Job: carry the main fuse inside the hull of an electric carrier, where a technician reaches it from above through a service opening.

The fuse holder has a base of 46 x 70 mm and two M5 fixing holes 58 mm apart, in line with its length. It points away from the hull's side wall, with its centre 110 mm from the wall's inner face. That wall is the only structure near enough to carry it.

There is little height: the drive motor's flange lies 9 mm below the plane on which the fuse sits. The wall's round opening for the drive reaches up to 7 mm below that plane. Nothing may touch the motor.

The fuse weighs 120 g, but stiff 35 mm² cables and a spanner load it too. Allow a 200 N push downward at the free end. The bay is dry apart from condensation. One per machine, 150 a year.

With 9 mm between fuse and motor there's no room for a folded flange or a bracket below, so the shelf is a plain cantilever: 5 mm S235 plate, laser-cut and welded to the wall along its 60 mm edge. It leaves 4 mm above the motor. The drive's opening begins only 2 mm below the shelf, so there is no land for a fillet underneath: the edge, which the program draws square, must be bevelled and welded through its full thickness from above.

It reaches 155 mm from the wall. The fuse's base ends at 145 mm, so it is fully supported. A push of 200 N at the tip gives 31 N m at the weld. The section modulus there is 60 x 5² / 6 = 250 mm³, so the stress is 124 MPa, about half of yield.

Two M5 threads, 58 mm apart, are tapped straight into the plate, as a nut below could not be held. The free corners are rounded to 8 mm.

CAD program (FreeCAD, mm):

```python
"""Fuse shelf, drawn at its place along and across the hull: y = 0 is the hull's middle, y = 155 the wall's inner face. Its underside is z = 0; the fuse sits on z = 5."""

import FreeCAD as App
import Part
from FreeCAD import Vector

PLATE = 5
HULL_Y = 160
BAY_Y = HULL_Y - PLATE
FUSE_AT = (416, 45)
FUSE_SHELF = (60, BAY_Y)
GEAR_PITCH = 58

GEAR_HOLES = [(0, s * GEAR_PITCH / 2) for s in (-1, 1)]
FUSE_SCREWS = [(FUSE_AT[0] + u, FUSE_AT[1] + v) for u, v in GEAR_HOLES]

x0, x1 = (FUSE_AT[0] + s * FUSE_SHELF[0] / 2 for s in (-1, 1))
y0 = BAY_Y - FUSE_SHELF[1]
shelf = Part.makeBox(x1 - x0, FUSE_SHELF[1], PLATE, Vector(x0, y0, 0))
corners = [e for e in shelf.Edges if e.BoundBox.ZLength > PLATE / 2 and abs(e.CenterOfMass.y - y0) < 0.01]
shelf = shelf.makeFillet(8, corners)
screws = [Part.makeCylinder(5 / 2, PLATE, Vector(x, y, 0)) for x, y in FUSE_SCREWS]

result = shelf.cut(screws)
Part.show(result)
```
